This block joins a solenoid valve to a cylinder in the plate below and carries a control module. Datum: middle of the plate's flat at the coupling face; x along, y up, z back.

Plate ledge: 16 deep, 88.6 wide, down to y = -15.3, with bulges R11.7 about (0, -18) and R19.7 about (±28, -33). M6 threads (±36.6, -6.8), dowel holes (±28, -5.6), O-ringed air ports (±15.5, -10).

Module: base at y = 32; tongue 88 wide, 16 deep, edge R75 about y = -47.5; M6 and dowels as listed, 32 higher; M5 screws x = ±61.5, z = 6 and 42; coil leads x = ±42, z = 40.

Valve: 104 x 16 x 21.5; cylinder ports x = ±15.5, supply 28, exhaust -28, M4 screws ±6.5; overrides at its ends, 14 behind its ported face.

Supply G 1/4, 6.9 bar, from +x; G 1/4 silencer opposite. Lead clamps leave 159 mm of length. Dust, splashes. 300 yearly.

All the air paths have to fit in 32 mm of height, so I lay the valve in a pocket in the back. The pocket is 110 x 18 mm and 22 mm deep, which leaves the valve 0.5 mm below the surface and 1 mm free on each side.

Every passage is a straight drilling in 6061 bar. Supply and exhaust run in from the two ends to the valve's outer ports. Each cylinder port leads forward, meets a 4.2 mm riser from the top and leaves through the tongue. M5 threads take plugs where these drillings break out. The risers are drilled while the top is still flat, because the module's ledge later cuts away their mouths.

The tongue has a lobe for each air port and fits the plate's ledge with 0.3 mm of play. A 4 mm hole at each end reaches the valve's override, and two 8 mm holes let the coil leads up. At 158.8 mm the block just fits between the clamps.

The part in CadQuery (millimetres):

```python
"""Valve adapter. Origin, X and Y are the brief's; Z points forward here, so places behind the coupling face have negative z."""

import math
import cadquery as cq


def tan(degrees):
    return math.tan(math.radians(degrees))


PITCH = {4: 0.7, 5: 0.8, 6: 1}
DRILL_POINT = 140
REAM_STOCK = 0.2
EDGE_BREAK = 0.3  # square edges that a hand or a lead meets are broken by this much, on the mill or by tumbling
BOTH = (-1, 1)

LEDGE_DEPTH = 16
LEDGE_PLAY = 0.3
TONGUE_WIDTH = 88
TONGUE_APEX = 4.5
TONGUE_ARC = 75
TONGUE_TIP = 3.2
TONGUE_ROOT = 20  # how far the tongue's outline runs on into the module
RELIEF = 3.3
LEDGE_SCREWS = [(s * 36.6, -6.8) for s in BOTH]
LEDGE_DOWELS = [(s * 28, -5.6) for s in BOTH]
LEDGE_SEAT = 7.5  # of the screw heads
DOWEL_END = 22
DOWEL_HOLE = 4.3  # a module seats on the flat, so its dowels float in the ledge and only place it along that flat
AIR_TONGUE = 15  # the valve adapter's tongue has two lobes for the air ports
AIR_NOTCH, AIR_NOTCH_AT = 12, (0, -18)
AIR_SCALLOP, AIR_SCALLOP_AT = 20, [(s * 28, -33) for s in BOTH]
AIR_X, AIR_Y = 15.5, -10  # lock air on the left, unlock air on the right
PASSAGE = 4.2
PORT_SEAL = (7.2, 1.15)  # recess for a 4 x 1.5 O-ring

BLOCK_L = 158.8
BLOCK_EDGE = 1
G14 = 13.16
ADAPTER_H, ADAPTER_BACK, MODULE_FACE = 32, 56, 1.5
VALVE_Y, VALVE_SEAT = 13, -34
VALVE_POCKET = (110, 18, 4.2)
VALVE_SUPPLY_X, VALVE_SCREW_X, VALVE_LEAD_X, VALVE_LEAD_Z = 28, 6.5, 42, -40
LEAD_HOLE = 8
GALLERY_Z = -23
RISER_Z = -10
OVERRIDE_Z = -48
CORNER_SCREWS = [(s * 61.5, z) for s in BOTH for z in (-6, -42)]
VALVE_PORTS = [(s * x, VALVE_Y) for s in BOTH for x in (AIR_X, VALVE_SUPPLY_X)]
VALVE_SCREWS = [(s * VALVE_SCREW_X, VALVE_Y) for s in BOTH]
WAYS = {"+X": (1, 0, 0), "-X": (-1, 0, 0), "+Y": (0, 1, 0), "+Z": (0, 0, 1), "-Z": (0, 0, -1)}


def at_level(places, z):
    return [(x, y, z) for x, y in places]


def holes(face, at, d, depth, thread=(), cbore=(), sink=0, reamed=0):
    """A pattern of like holes, with their mouths at `at` in a face that looks along `face`.

    thread and cbore are (diameter, depth), sink is the diameter of a 90 degree
    countersink, reamed the depth of the reamed part.
    """
    steps = [step for step in (cbore, thread) if step]
    steps += [(d, reamed), (d - REAM_STOCK, depth)] if reamed else [(d, depth)]
    top = max(sink - steps[0][0], 0) / 2
    points = [(0, 0)] + ([(steps[0][0] / 2 + top, 0)] if top else [])
    for width, end in steps:
        points += [(width / 2, -top), (width / 2, -end)]
        top = end
    points.append((0, -top - d / 2 / tan(DRILL_POINT / 2)))
    room = cq.Workplane("XZ").polyline(points).close().revolve(360, (0, 0, 0), (0, 1, 0)).val()
    return cq.Compound.makeCompound(
        [room.moved(cq.Plane(origin=p, normal=WAYS[face]).location) for p in at]
    )


def tapped(face, at, size, depth, drilled=None, **more):
    """ISO coarse threads; the drill goes three pitches deeper."""
    return holes(face, at, round(size - PITCH[size], 1), drilled or depth + 3 * PITCH[size], thread=(size, depth), **more)


ADAPTER_HOLES = [
    # ledge screws and dowels, through the tongue
    holes("+Z", at_level(LEDGE_SCREWS, -MODULE_FACE), 6.6, LEDGE_DEPTH - MODULE_FACE + 0.5,
          cbore=(10.5, LEDGE_SEAT - MODULE_FACE)),
    holes("+Z", at_level(LEDGE_DOWELS, -MODULE_FACE), 3.98, LEDGE_DEPTH - MODULE_FACE + 2,
          reamed=LEDGE_DEPTH - MODULE_FACE + 1),
    # module screws and dowels, in the ledge
    tapped("+Z", [(x, ADAPTER_H + y, -LEDGE_DEPTH) for x, y in LEDGE_SCREWS], 6, 13.5, sink=6 + 2 * EDGE_BREAK),
    holes("+Z", [(x, ADAPTER_H + y, -LEDGE_DEPTH) for x, y in LEDGE_DOWELS], DOWEL_HOLE, DOWEL_END - LEDGE_DEPTH + 0.8),
    # lock and unlock air
    tapped("+Z", [(s * AIR_X, VALVE_Y, -MODULE_FACE) for s in BOTH], 5, 5.6, drilled=24),
    # valve ports
    holes("-Z", at_level(VALVE_PORTS, VALVE_SEAT), PASSAGE, 12, cbore=PORT_SEAL),
    # ledge ports
    holes("-Z", [(s * AIR_X, AIR_Y, -LEDGE_DEPTH) for s in BOTH], PASSAGE, 7),
    # valve screws
    tapped("-Z", at_level(VALVE_SCREWS, VALVE_SEAT), 4, 9.5),
    # risers
    tapped("+Y", [(s * AIR_X, ADAPTER_H, RISER_Z) for s in BOTH], 5, 12.5, drilled=ADAPTER_H - AIR_Y + 1),
    # module screws M5
    tapped("+Y", [(x, ADAPTER_H, z) for x, z in CORNER_SCREWS], 5, 11.5),
    # coil leads
    holes("+Y", [(s * VALVE_LEAD_X, ADAPTER_H, VALVE_LEAD_Z) for s in BOTH], LEAD_HOLE, 10.5),
]
# inlet on the right, exhaust on the left: G 1/4 port, gallery and manual override
for s, face in ((1, "+X"), (-1, "-X")):
    ADAPTER_HOLES += [
        holes(face, [(s * BLOCK_L / 2, VALVE_Y, GALLERY_Z)], 11.8, 15, thread=(G14, 12)),
        holes(face, [(s * (BLOCK_L / 2 - 15), VALVE_Y, GALLERY_Z)], 6, BLOCK_L / 2 - 15 - VALVE_SUPPLY_X + 2.5),
        holes(face, [(s * BLOCK_L / 2, VALVE_Y, OVERRIDE_Z)], 4, 25.5),
    ]


def tongue(play=0):
    """A module's tongue; with play, the ledge that takes it."""
    return (
        cq.Sketch()
        .rect(TONGUE_WIDTH + 2 * play, 2 * TONGUE_ROOT)
        .push([(0, -TONGUE_APEX - TONGUE_ARC)])
        .circle(TONGUE_ARC - play, mode="s")
        .reset()
        .vertices("<Y")
        .fillet(TONGUE_TIP + play)
        .reset()
    )


def air_tongue():
    return (
        cq.Sketch()
        .rect(TONGUE_WIDTH, 2 * AIR_TONGUE)
        .push([AIR_NOTCH_AT])
        .circle(AIR_NOTCH, mode="s")
        .reset()
        .push(AIR_SCALLOP_AT)
        .circle(AIR_SCALLOP, mode="s")
        .reset()
        .vertices("<Y")
        .fillet(TONGUE_TIP)
        .reset()
    )


# A module's block with its tongue.
block = (
    cq.Workplane("XY", origin=(0, 0, -ADAPTER_BACK))
    .box(BLOCK_L, ADAPTER_H, ADAPTER_BACK - MODULE_FACE, centered=(True, False, False))
    .edges("|Z and >Y")
    .chamfer(BLOCK_EDGE)
)
lobes = (
    cq.Workplane("XY", origin=(0, 0, -LEDGE_DEPTH))
    .placeSketch(air_tongue())
    .extrude(LEDGE_DEPTH - MODULE_FACE)
)

# Where the cutter runs out beside the tongue.
reliefs = (
    cq.Workplane("XY", origin=(0, 0, -LEDGE_DEPTH))
    .pushPoints([(s * (TONGUE_WIDTH / 2 + RELIEF), 0) for s in BOTH])
    .circle(RELIEF)
    .extrude(LEDGE_DEPTH)
)

ledge = (
    cq.Workplane("XY", origin=(0, ADAPTER_H, -LEDGE_DEPTH))
    .placeSketch(tongue(LEDGE_PLAY))
    .extrude(LEDGE_DEPTH)
)

valve_pocket = (
    cq.Workplane("XY", origin=(0, VALVE_Y, -ADAPTER_BACK))
    .rect(VALVE_POCKET[0], VALVE_POCKET[1])
    .extrude(ADAPTER_BACK + VALVE_SEAT)
    .edges("|Z")
    .fillet(VALVE_POCKET[2])
)

adapter = block.union(lobes).cut(reliefs).cut(ledge).cut(valve_pocket)
for pattern in ADAPTER_HOLES:
    adapter = adapter.cut(pattern)

result = adapter
```
